Each side of a small quadcopter has one of these guards round its front and rear propellers, so 6,000 are needed a year. Take the point midway between the two rotor axes as datum, y toward the aircraft's middle and z up from the bottom plate on which the guard stands. The 90 mm propellers turn at (±52.5, 0) mm, with tips 6 to 8.5 mm up and air drawn from above. Standoffs of 4.5 mm pass through at (±52, 50) and (0, 4.5); each has a 6 mm collar, 0.8 mm thick, whose underside is 9.7 mm up. An M3 screw comes from below at (0, -19.5). The part may reach y = 55 inboard, 65 mm outboard and 120 mm fore and aft. A 50 N knock from any side must not push it into the blades.

The guard must take knocks and stay light, so it is tough polycarbonate in a channel section: 10.5 mm high, 2 mm walls, open below. A single wall would bend into the blades sooner. A 7 mm bell mouth leads the air into the 93 mm bores. The blade tips run within the mouth, which leaves about 2 mm or more round them, but the inboard bosses leave only about 1.4 mm.

Outboard the rings are octagons with flats 52.3 mm from the axis. Ribs stand at five corners of each, and a solid strut links the two rings. Three bosses fit over the standoffs, with 6.3 mm seats that sink the collars flush. The M3 insert is 8 mm long and about 4.6 mm over its knurls, which bite into the 4 mm hole. It lies flush below, so the screw pulls it against the plate and not out of the plastic.

Moulding suits 6,000 a year. Both walls draft by 1 degree, and the channel and the outer wall's notches leave with the core. I estimate blade contact at 54 N from the side, a thin margin to be tested.

The part in build123d (millimetres):

```python
"""Guard."""

import math
from build123d import *

ROTOR_X, ROTOR_Y = 52.5, 55
POST_X, POST_Y, SIDE_POST_Y = 52, 5, 50.5
TIP_Y = 74.5  # the screws that keep each guard on the bottom plate
DRAFT = 1  # in degrees
SLOPE = math.tan(math.radians(DRAFT))
GUARD_H, GUARD_WALL = 10.5, 2  # a channel, open below
BORE_R, LIP_R, RIM_R = 46.5, 7, 1
RING_FLAT, RING_CORNER_R = 52.3, 18  # the octagon's flats, from the rotor's axis
CROTCH_ANGLE, CROTCH_R = 35, 2.5  # the V between the rings, inboard
STRUT_Y, STRUT_W, STRUT_SOLID_L, WINDOW_APEX_R, WINDOW_R = -44.3, 3.5, 33, 5, 2.5
NOTCH_H, NOTCH_RAMP, NOTCH_R = 4, 3, 1.5  # between the feet
NOTCHES = [(-135, 12, -6), *[(angle, 25.5, 0) for angle in (-90, -45, 0, 45)]]  # angle, length and shift along the flat; the first is behind the strut
RIB_T, RIB_ANGLES = 2.2, (-112.5, -67.5, -22.5, 22.5, 67.5)
BOSS_D, BOSS_SHIFT, BOSS_BORE, BOSS_LEAD_IN = 7.5, 0.2, 4.7, 0.25  # round a standoff's foot, set off from the duct
INSERT_BOSS_D, INSERT_WELL_D = 9, 6
INSERT_D, INSERT_L = 4, 8  # hole and length of the M3 heat-set insert, flush below so that the bottom plate bears on it
INSERT_WELL_H = GUARD_H - INSERT_L
COLLAR_D, COLLAR_T, COLLAR_PLAY = 6, 0.8, 0.3
FOOT_L = GUARD_H - COLLAR_T


def outline(corners):
    """A face through corners (x, y, radius)."""
    with BuildSketch() as face:
        Polygon(*[c[:2] for c in corners], align=None)
        for x, y, radius in corners:
            if radius:
                fillet(face.vertices().sort_by_distance((x, y))[0], radius)
    return face.sketch if face.face().normal_at().Z > 0 else Sketch([-face.face()])


def across_y(corners):
    """The corners and their mirror image in the y axis."""
    return corners + [(-x, y, r) for x, y, r in reversed(corners) if x]


BASE = (Align.CENTER, Align.CENTER, Align.MIN)
HANGING = (Align.CENTER, Align.CENTER, Align.MAX)
HALF_FLAT = RING_FLAT * math.tan(math.radians(22.5))
FORK_Y = ROTOR_X - RING_FLAT - HALF_FLAT  # where the two rings' outboard flats meet
GUARD_POSTS = [(-POST_X, ROTOR_Y - POST_Y), (POST_X, ROTOR_Y - POST_Y), (0, ROTOR_Y - SIDE_POST_Y)]
GUARD_BOSSES = [(x, y + BOSS_SHIFT * bool(x)) for x, y in GUARD_POSTS]
GUARD_TIP = (0, ROTOR_Y - TIP_Y)
LEAN = GUARD_H * SLOPE


def ring_corners():
    """One ring, from outboard round to the V inboard: five corners of an octagon, then a circle."""
    a = math.radians(CROTCH_ANGLE)
    octagon = [(-HALF_FLAT, -RING_FLAT), (HALF_FLAT, -RING_FLAT), (RING_FLAT, -HALF_FLAT), (RING_FLAT, HALF_FLAT), (HALF_FLAT, RING_FLAT)]
    return [(ROTOR_X + x, y, RING_CORNER_R) for x, y in octagon] + [
        (ROTOR_X - RING_FLAT * (1 - math.sin(a)) / math.cos(a), RING_FLAT, RING_FLAT),
        (0, (RING_FLAT - ROTOR_X * math.cos(a)) / math.sin(a), CROTCH_R)]


def duct(grow):
    """The room that a propeller runs in, with its bell mouth, grown outward by grow."""
    r, top = BORE_R + grow, GUARD_H - grow
    with BuildPart() as room:
        with BuildSketch(Plane.XZ):
            add(outline([(0, 0, 0), (r, 0, 0), (r + LEAN, top + 0.1, LIP_R - grow), (BORE_R + LIP_R + 1, top + 0.1, 0), (BORE_R + LIP_R + 1, GUARD_H + 1, 0), (0, GUARD_H + 1, 0)]))
        revolve(axis=Axis.Z)
    return room.part


def guard_plan():
    return outline(across_y([(FORK_Y - STRUT_Y, STRUT_Y, WINDOW_R)] + ring_corners()))


def guard_window():
    """Between the rings and the strut, on the guard's top."""
    inner = STRUT_Y + STRUT_W
    return Pos(0, 0, GUARD_H) * outline(across_y([(FORK_Y - inner, inner, WINDOW_R), (0, FORK_Y, WINDOW_APEX_R)]))


def radial_plane(i, angle):
    """Upright, facing away from the axis of ring i; angle 0 looks along the guard, -90 outboard."""
    way = Vector(i * math.cos(math.radians(angle)), math.sin(math.radians(angle)))
    return Plane((i * ROTOR_X, 0, 0), x_dir=way.rotate(Axis.Z, 90), z_dir=way)


def guard_skin():
    """The guard as one solid, before it is cored out."""
    with BuildPart() as skin:
        extrude(guard_plan(), GUARD_H, taper=DRAFT)
        extrude(guard_window(), -GUARD_H, taper=DRAFT, mode=Mode.SUBTRACT)
        fillet(skin.faces().sort_by(Axis.Z)[-1].edges(), RIM_R)
        with GridLocations(2 * ROTOR_X, 0, 2, 1):
            add(duct(0), mode=Mode.SUBTRACT)
        with Locations(*GUARD_BOSSES):
            Cone(BOSS_D / 2 + FOOT_L * SLOPE, BOSS_D / 2, FOOT_L, align=BASE)
        mouth, seat = BOSS_BORE / 2 + LEAN / 2, (COLLAR_D + COLLAR_PLAY) / 2
        with Locations([(x, y, FOOT_L) for x, y in GUARD_POSTS]):  # bore, lead-in and collar seat for each standoff
            Cone(BOSS_BORE / 2, mouth, FOOT_L, align=HANGING, mode=Mode.SUBTRACT)
            Cone(mouth - BOSS_LEAD_IN, mouth + BOSS_LEAD_IN, 2 * BOSS_LEAD_IN, align=HANGING, mode=Mode.SUBTRACT)
            Cone(seat, seat + 0.05, 2 * COLLAR_T, align=BASE, mode=Mode.SUBTRACT)
        with Locations((*GUARD_TIP, GUARD_H)):
            Cone(INSERT_WELL_D / 2 - 0.05, INSERT_WELL_D / 2, INSERT_WELL_H, align=HANGING, mode=Mode.SUBTRACT)
            Cylinder(INSERT_D / 2, GUARD_H, align=HANGING, mode=Mode.SUBTRACT)
    return skin.part


def guard_hollow():
    """What the core takes out from below: the channel between the walls, and the notches between the feet."""
    with BuildPart() as hollow:
        extrude(offset(guard_plan(), -GUARD_WALL, mode=Mode.PRIVATE), GUARD_H - GUARD_WALL, taper=DRAFT)
        extrude(offset(guard_window(), GUARD_WALL, mode=Mode.PRIVATE), -GUARD_H, taper=DRAFT, mode=Mode.SUBTRACT)
        with BuildSketch(Plane((0, STRUT_Y, GUARD_H))):  # the strut stays solid
            Rectangle(STRUT_SOLID_L, 2 * STRUT_W + GUARD_WALL)
        extrude(amount=-GUARD_H, taper=DRAFT, mode=Mode.SUBTRACT)
        with GridLocations(2 * ROTOR_X, 0, 2, 1):
            add(duct(GUARD_WALL), mode=Mode.SUBTRACT)
        rib = outline(across_y([(RIB_T / 2 - LEAN, 0, 0), (RIB_T / 2, GUARD_H, 0)]))
        for i in (-1, 1):
            for angle in RIB_ANGLES:
                extrude(radial_plane(i, angle).offset(BORE_R) * rib, GUARD_H, mode=Mode.SUBTRACT)
            for angle, length, shift in NOTCHES:
                foot = length / 2 + NOTCH_RAMP
                notch = outline(across_y([(foot + 3, -1, 0), (foot + 3, 0, 0), (foot, 0, NOTCH_R), (length / 2, NOTCH_H, NOTCH_R)]))
                extrude(radial_plane(i, angle).offset(RING_FLAT - GUARD_WALL - 1) * Pos(i * shift, 0) * notch, GUARD_WALL + 2)
        with Locations(*GUARD_BOSSES):
            Cone(BOSS_D / 2 - 2 * LEAN, BOSS_D / 2 - LEAN, GUARD_H, align=BASE, mode=Mode.SUBTRACT)
        with Locations(GUARD_TIP):
            Cone(INSERT_BOSS_D / 2, INSERT_BOSS_D / 2 + LEAN, GUARD_H, align=BASE, mode=Mode.SUBTRACT)
    return hollow.part


with BuildPart() as guard:
    add(guard_skin())
    add(guard_hollow(), mode=Mode.SUBTRACT)

result = guard.part
```
